The tray covers the battery in a quadcopter's belly and carries the control board. Datum: the body's joint plane, z = 0, at the rotor centre, tail toward +y.

- Pack: 35 wide, 16 high, 70 mm long, from y = -7 on a floor at z = -28.5. It may swell by a tenth in thickness and slides in from the tail. A foam pad, 7 mm when squeezed, lies in front of it.
- Lower shell: posts at z = -30, at (±23.5, 6) and (±23.5, 55.5), for 2 mm screws. Cross ribs between y = 39.9 and 51.1 rise to z = -29. The pack's floor is the tops of two ribs along the belly, at x = ±10.3; they are notched down to z = -30.4 where the tray's front wall crosses them.
- Control board: underside at z = -4.5, four 2 x 6 mm screws on a 30.5 mm square centred at y = 17, board 1.2 mm thick.
- Door: 3 mm hinge pins at y = 76.4, z = -31.75, out to x = ±22.5. The tray keeps them in open saddles.

The 68 g pack sees 10 g, so 6.7 N. It warms in use. 120,000 a year.

One ABS moulding does three jobs: it houses the pack, carries the board and traps the door's pins. The wall is 1.2 mm, ample for 6.7 N.

The bay is 37 x 18 mm, which leaves 1 mm at each side and 2 mm above for a swollen pack. Its inside is smooth, and the mouth has 30 degree ramps, so the pack doesn't catch. Seven slots in the roof let heat out.

The mouth is raked by 15 degrees. The mould halves then close on a slope there instead of rubbing along an upright face, and no slide is needed.

Four posts on the roof hold the board. Their screws end 1.2 mm short of the bay, so they can't touch the pack. Ears 1.5 mm thick meet the shell's posts, and two fingers reach back over the hinge pins with 0.25 mm to spare. The side walls are notched over the cross ribs.

The part in CadQuery (millimetres):

```python
"""Battery tray."""

import math
import cadquery as cq

WALL = 1.3
CORE_DRAFT = 0.6
CORNER_R, ROOT_R = WALL / 2, 0.35  # inside corners: between walls, and at the roots of ribs and bosses
TAIL = 80
PILOT = 1.6
CLEAR = 2.3
BOSS = 4.5
RIB = 1
FRAME_PITCH = 3.4
FRAMES = {-1: (2, -25), 1: (4, -29)}  # count and top of the ribs over the front and the rear legs; the rear ones pass under the battery
LEAD_IN = 30  # slope of the ramps that guide the battery in
SKID_Y = -1
SKID_SCREW = (17, 46.5)
BATTERY_SIZE, BATTERY_Y, BAY_FLOOR, BAY_PLAY = (35, 70, 16), 28, -28.5, 1  # the smooth bay, 37 x 18, takes a pack that has swollen by 10 %
PAD_SQUEEZED = 7
TRAY_FRONT = BATTERY_Y - BATTERY_SIZE[1] / 2 - PAD_SQUEEZED
TRAY_WALL, TRAY_Z, TRAY_ROOF_END, TRAY_RAKE = 1.2, -30, 66, 15  # the walls' ends are raked, so that the mould shuts on a slope
BAY_HALF, BAY_ROOF = BATTERY_SIZE[0] / 2 + BAY_PLAY, BAY_FLOOR + BATTERY_SIZE[2] + 2 * BAY_PLAY
TRAY_SCREWS, TRAY_EAR = [(23.5, 6), (23.5, 55.5)], 1.5
HINGE_Y = 76.4
HINGE_END = 22.5
BOARD_Y = 17
BOARD_Z = -4.5
BOARD_HOLES = 30.5


def both_sides(places):
    return [(side * x, *rest) for x, *rest in places for side in (1, -1)]


def spread(start, end):
    """How far the draft moves a wall between these heights."""
    return abs(end - start) * math.tan(math.radians(CORE_DRAFT))


def pegs(places, start, end, d):
    """Upright cones of diameter d at the height start, which widen toward the height end."""
    cone = cq.Solid.makeCone(
        d / 2, d / 2 + spread(start, end), abs(end - start), cq.Vector(0, 0, start), cq.Vector(0, 0, end - start)
    )
    return cq.Workplane().pushPoints(places).eachpoint(lambda loc: cone.moved(loc))


def blocks(places, length, width, start, end):
    """Upright blocks of this size at the height start, which widen down to the height end."""
    grow = 2 * spread(start, end)
    return (
        cq.Workplane("XY", origin=(0, 0, end))
        .pushPoints(places)
        .rect(length + grow, width + grow)
        .extrude(start - end, taper=CORE_DRAFT)
    )


def slots(places, length, width, start, end):
    """Like blocks, with round ends."""
    grow = 2 * spread(start, end)
    return (
        cq.Workplane("XY", origin=(0, 0, end))
        .pushPoints(places)
        .slot2D(length + grow, width + grow)
        .extrude(start - end, taper=CORE_DRAFT)
    )


def frames(end):
    """The y of each rib across the belly, over the front (-1) or the rear (1) legs."""
    count = FRAMES[end][0]
    return [SKID_Y + end * SKID_SCREW[1] + (k - (count - 1) / 2) * FRAME_PITCH for k in range(count)]


def ramp(y, z, rise, width):
    """A wedge to cut a lead-in: it starts at this y and z, and climbs along y at LEAD_IN until it has gone rise along z."""
    run = rise / math.tan(math.radians(LEAD_IN))
    return (
        cq.Workplane("YZ")
        .workplane(offset=-width / 2)
        .polyline([(y, z), (y + run, z + rise), (y + run, z - rise), (y, z - rise)])
        .close()
        .extrude(width)
    )


def board_screws():
    return both_sides([(BOARD_HOLES / 2, BOARD_Y + end * BOARD_HOLES / 2) for end in (1, -1)])


def tray_room():
    """The smooth bay. The end of its roof is bevelled, and its walls are notched over the rear frames."""
    bevel, ribs = TRAY_WALL - 0.3, frames(1)
    return (
        blocks([(0, TRAY_FRONT + 48)], 2 * BAY_HALF, 96, BAY_ROOF, TRAY_Z - 1)
        .edges("not <Z")
        .fillet(CORNER_R)
        .union(ramp(TRAY_ROOF_END + 0.2 - bevel / math.tan(math.radians(LEAD_IN)), BAY_ROOF - 0.1, bevel + 0.1, 2 * (BAY_HALF - CORNER_R) - 0.2))
        .union(blocks([(0, (ribs[0] + ribs[-1]) / 2)], 2 * BAY_HALF + 6, ribs[-1] - ribs[0] + RIB + 1, FRAMES[1][1] + 0.3, TRAY_Z - 1))
        .union(slots([(0, y) for y in range(0, 58, 9)], 14, 5, BAY_ROOF + 3, BAY_ROOF - 0.5))
    )


def tray_outside():
    """The walls run on past the roof as a funnel."""
    half, roof, front, bevel = BAY_HALF + TRAY_WALL, BAY_ROOF + TRAY_WALL, TRAY_FRONT - TRAY_WALL, TRAY_WALL - 0.5
    run, rake = (bevel + 0.2) / math.tan(math.radians(LEAD_IN)), math.radians(TRAY_RAKE)
    end = cq.Plane(origin=(0, TRAY_ROOF_END, roof), xDir=(1, 0, 0), normal=(0, -math.sin(rake), math.cos(rake)))
    beyond = (
        cq.Workplane(end)
        .polyline([
            (BAY_HALF - 0.2, 0), (BAY_HALF + bevel, run), (2 * half, run), (2 * half, half),
            (-2 * half, half), (-2 * half, run), (-BAY_HALF - bevel, run), (0.2 - BAY_HALF, 0),
        ])
        .close()
        .extrude(2 * half, both=True)
    )
    outside = (
        blocks([(0, (front + TAIL) / 2)], 2 * half, TAIL - front, roof, TRAY_Z)
        .edges("not <Z")
        .fillet(TRAY_WALL + 0.5)
        .cut(beyond)
    )
    for x, y in TRAY_SCREWS:
        outside = outside.union(slots([(0, y)], 2 * x + 5.4, 5.4, TRAY_Z + TRAY_EAR, TRAY_Z))
    outside = outside.union(pegs(board_screws(), BOARD_Z, roof - 0.5, BOSS - 0.2))
    outside = outside.union(blocks(both_sides([(HINGE_END - 1.4, HINGE_Y - 3.8)]), 3.6, 10, TRAY_Z + TRAY_EAR, TRAY_Z))  # fingers over the door's pins

    def is_root(edge):
        """Whether a boss meets the roof here, or an ear or a finger meets the side of the tray."""
        at = edge.Center()
        on_roof = edge.geomType() == "CIRCLE" and abs(at.z - roof) < 0.01
        on_side = half + 0.1 < abs(at.x) < half + 0.3 and TRAY_Z + 0.1 < at.z < TRAY_Z + TRAY_EAR + 0.1
        return on_roof or on_side

    return (
        outside.edges()
        .filter(is_root)
        .fillet(ROOT_R)
        .cut(pegs(board_screws(), BAY_ROOF, BOARD_Z + 1, PILOT))
        .cut(pegs(both_sides(TRAY_SCREWS), TRAY_Z, TRAY_Z + 2, CLEAR))
    )


result = tray_outside().cut(tray_room())
```
